- Carries one of four plastic slide blocks, on which a forestry carrier's tool mount runs along the frame.
- Datum: the outer face of the mount's cheek, a steel plate 8 mm thick with a 20.3 mm hole.
- The block: acetal, 28 mm thick, starting at the datum, with a 20 mm hole right through.
- A steel guide channel embraces the block. Its lips bear on it between 8 and 28 mm out, and its web is 29 mm out.
- Worst load: 3.9 kN up, when the loader pulls at full tilt.
- Blocks wear and get replaced; the channel keeps them from coming off.
- Grit and water. 400 a year.

The lips press on the block about 18 mm out from the cheek, so 3.9 kN bends the stud with 70 Nm. A plain round of 20 mm takes that at about 90 MPa in S355.

It is one diameter from end to end, 33 mm long, turned from bar and chamfered 4 mm at the inner end, for the weld, and 1 mm at the outer end. Eight millimetres fill the cheek's hole, where it is welded. The other 25 carry the block and stop 3 mm inside its outer face. As the acetal wears, steel therefore doesn't touch the channel's web.

The weld sets the size of the inner chamfer. The block lies flat on the cheek's outer face, so only the stud's inner end can be welded, in the groove that its chamfer leaves. The hole is 0.26 mm wider than the stud and gives it no support, so 3.9 kN acts 26 mm from this weld, with 101 Nm. The stud takes that at about 130 MPa, but in a chamfer of 1 mm, like the outer one, the weld would get about 320 MPa, where some 250 MPa is allowed. The 4 mm chamfer brings it to about 80 MPa. The weld fills the groove and is ground flush before the mount's cross tube goes on, as that tube's ends cover two of the four studs.

The diameter is 20.04 mm, a light press in the block's hole. That holds the block during assembly; afterwards the channel keeps it there, so it needs no screw or clip.

CAD program (CadQuery, mm):

```python
"""Block stud."""

import cadquery as cq

TIGHT = 0.04
GROOVE = 4  # the inner end's chamfer, which the weld fills

result = (
    cq.Workplane("XY", origin=(0, 0, -8))
    .circle((20 + TIGHT) / 2)
    .extrude(25 + 8)
    .faces("<Z")
    .chamfer(GROOVE)
    .faces(">Z")
    .chamfer(1)
)
```
